This is the outermost tine of a grapple jaw, which is also the jaw's arm. The jaw has one on each side, so 600 a year.

Take the jaw's pivot as datum, with y up and x away from the load. A 35 mm pivot pin sits at (0, 0) and a 35 mm link pin at (0, −96). A 35 mm cross bar, welded in, ties the tines together at (55, −188). The tip belongs near (−80, −482), curving in under the load.

The pivot pin loads its hole with up to 39 kN, the link pin with 20 kN. If this tine alone jams under a stone, 16 kN acts on the tip, along a line 220 mm below the bar's centre. It must spring back. A tine of the other jaw passes close by on the inner side, so thickness costs clearance. Expect abrasion by stone and grit.

Abrasion and the jammed tip both ask for hard plate, and the passing tine asks for a thin one. I take 10 mm wear steel of 450 HB, laser-cut in one piece from pivot to tip, with no joint in the arm.

The critical section lies just below the cross bar, where the blade is 71 mm deep: 16 kN × 192 mm = 3.1 kNm on 10 × 71² / 6 = 8,400 mm³, or about 370 MPa. The plate yields above 1,000. Towards the tip the blade narrows as the moment falls. Large radii, 190 mm and more, shape the blade's long edges.

The top is rounded about the pivot hole, with roughly 12 mm of plate round it. Both pin holes are 35 mm with a 0.5 mm lead-in on one face, where the pivot pin enters; they are reamed in line once the jaw is welded. The bar's hole is 35.3 mm, so the bar slides through for welding.

The part in FreeCAD (millimetres):

```python
"""Wide outer tine."""

import math

import FreeCAD as App
import Part
from FreeCAD import Vector

WIDE_LEVER = 96
WELD_PLAY = 0.3                             # of a cut hole round what is welded into it
TINE_T = 10
WIDE_BLADE = [(43, -351, 220), (-86, -478, 8), (-74, -486, 6), (132, -395, 280)]
WIDE_TINE = [(-29, 30, 29), (-35, -105, 20), (22, -184, 190), *WIDE_BLADE, (81, -116, 320), (42, -52, 70), (25, 30, 29)]
BAR_D = 35
WIDE_BAR = Vector(55, -188, 0)
PIN_HOLE = 35
LEAD_IN = 0.5


def outline(corners):
    """A plate's outline, with its corners rounded."""
    points = [Vector(x, y, 0) for x, y, radius in corners]
    arcs = []
    for i, (x, y, radius) in enumerate(corners):
        point = points[i]
        back = (points[i - 1] - point).normalize()
        ahead = (points[(i + 1) % len(points)] - point).normalize()
        half = back.getAngle(ahead) / 2
        length = radius / math.tan(half)
        middle = (back + ahead).normalize() * (radius / math.sin(half) - radius)
        arcs.append((point + back * length, point + middle, point + ahead * length))

    edges = []
    for i, (start, middle, end) in enumerate(arcs):
        edges.append(Part.LineSegment(arcs[i - 1][2], start).toShape())
        edges.append(Part.Arc(start, middle, end).toShape())
    return Part.Face(Part.Wire(edges))


corners = WIDE_TINE
bar = WIDE_BAR
pins = (0, -WIDE_LEVER)

plate = outline(corners).extrude(Vector(0, 0, TINE_T))
plate = plate.cut(Part.makeCylinder((BAR_D + WELD_PLAY) / 2, TINE_T, bar))
for y in pins:
    pin = Vector(0, y, 0)
    sink = PIN_HOLE / 2 + LEAD_IN
    plate = plate.cut(Part.makeCylinder(PIN_HOLE / 2, TINE_T, pin))
    plate = plate.cut(Part.makeCone(sink, 0, sink, pin))

result = plate
Part.show(result)
```
